- Keeps a battery pack pushed home on its plugs inside a sealed underwater tube, and is removed together with the tube's end cap.
- Datum: the cap's floor, in a cup of 60 mm bore. Two M3 threads lie 12 mm above and below the centre.
- A vent and a relief valve open through the floor, 13 mm to either side of the centre. They must breathe freely.
- The pack's end face, 59 x 35 mm, stands 28.6 mm from the floor. A webbing loop 20 mm wide hangs from its middle and reaches to 8.6 mm from the floor.
- Bought foam pads, 7 x 20 mm and 6 mm thick, take up tolerances when squeezed by 2 mm.
- Load: the 0.82 kg pack, 8 N, when the vehicle stands on end.
- Needed: two a year.

The loop occupies the middle, so the pack is held at its sides. Two posts, 7 x 20 mm to match the pads, stand 40 mm apart on a disc and leave the loop free between them.

The posts end 24.6 mm from the floor. A 6 mm pad squeezed to 4 mm then just reaches the pack at 28.6 mm. Their outer corners lie 28.8 mm from the centre at most, inside the 60 mm cup.

The disc is 58 mm across and 5 mm thick, which leaves 3.6 mm under the loop. Two 13 mm holes keep the vent and the relief valve open, and two 3.4 mm holes take the screws.

Eight newtons on two such posts is next to nothing, so ease of making decides. The stop is printed in ASA on its disc, with the posts upright and no supports.

The model, in CadQuery:

```python
"""Pack stop. Stands on the aft cap's floor, with a cushion on each post and the pack's loop between them."""

import cadquery as cq

CLEAR = {3: 3.4, 4: 4.5, 5: 5.5, 6: 6.6}
POD_X = -464
POD_L = 226
POD_CAP_T = 8
POD_CAP_WEB = 10
POD_CAP_BORE = 60
POD_PORT_X = 13
PACK = (59, 35, 165)
PACK_GAP = 28.4
CRADLE_SCREW_R = 12
CRADLE_SEAT = 5
CUSHION, CUSHION_X, CUSHION_GIVE = (7, 20, 6), 23.5, 2  # two foam pads take up the pack's length, and hold it on its plugs
PLUG_D = 12.6
POD_FLOOR_Z = POD_CAP_WEB - POD_CAP_T
PACK_X = POD_X + POD_L - POD_FLOOR_Z - PACK_GAP - PACK[2] / 2


def floor_holes(body):
    """Over a cap's two ports, and for the two screws into its floor."""
    return (
        body.faces(">Z").workplane(origin=(0, 0, 0))
        .pushPoints([(-POD_PORT_X, 0), (POD_PORT_X, 0)])
        .hole(PLUG_D + 0.4)
        .faces(">Z").workplane(origin=(0, 0, 0))
        .pushPoints([(0, -CRADLE_SCREW_R), (0, CRADLE_SCREW_R)])
        .hole(CLEAR[3])
    )


PACK_STOP_L = PACK_X - PACK[2] / 2 - POD_X - POD_FLOOR_Z - CUSHION[2] + CUSHION_GIVE

base = (
    cq.Workplane("XY")
    .circle(POD_CAP_BORE / 2 - 1)
    .extrude(CRADLE_SEAT)
    .faces("<Z").edges()
    .chamfer(1)
)

posts = (
    cq.Workplane("XY", origin=(0, 0, CRADLE_SEAT))
    .pushPoints([(-CUSHION_X, 0), (CUSHION_X, 0)])
    .rect(*CUSHION[:2])
    .extrude(PACK_STOP_L - CRADLE_SEAT)
    .edges("|Z")
    .fillet(1.5)
)

result = floor_holes(base).union(posts)
```
